- Carries printed instructions that an installer must see before a resistor bank is switched on.
- Hangs on a loop of cotton string, 0.8 mm thick, round the neutral lead on top of the bank.
- Stays on through packing and transport, and is taken off by hand before the bank goes live. It never sees heat.
- Must be readable in the hand and hang free of the terminals' sharp ends.
- 800 a year.

It lives from packing to switch-on and never gets hot, so printed card is enough. A steel-rule die cuts the outline and the hole in one stroke.

At 70 × 41 mm it has room for a few lines of print on each face. The card is 0.3 mm thick, stiff enough to hang flat.

The 5 mm eye passes the doubled string easily. It sits 8 mm from the end, which leaves 5.5 mm of card for the string to pull on. The two corners at that end are cut back by 9 mm, so that they catch less on the studs and leads around it.

The part in FreeCAD (millimetres):

```python
"""Tag."""

import FreeCAD as App
import Part
from FreeCAD import Vector

TAG_L, TAG_W, TAG_T, TAG_CORNER, TAG_EYE, TAG_HOLE = 70, 41, 0.3, 9, 8, 5


def make_tag():
    x0, x1, y = -TAG_EYE, TAG_L - TAG_EYE, TAG_W / 2
    card = Part.makePolygon([
        Vector(x0 + TAG_CORNER, -y, 0),
        Vector(x1, -y, 0),
        Vector(x1, y, 0),
        Vector(x0 + TAG_CORNER, y, 0),
        Vector(x0, y - TAG_CORNER, 0),
        Vector(x0, -y + TAG_CORNER, 0),
        Vector(x0 + TAG_CORNER, -y, 0),
    ])
    tag = Part.Face(card).extrude(Vector(0, 0, TAG_T))
    return tag.cut(Part.makeCylinder(TAG_HOLE / 2, TAG_T))


result = make_tag()
Part.show(result)
```
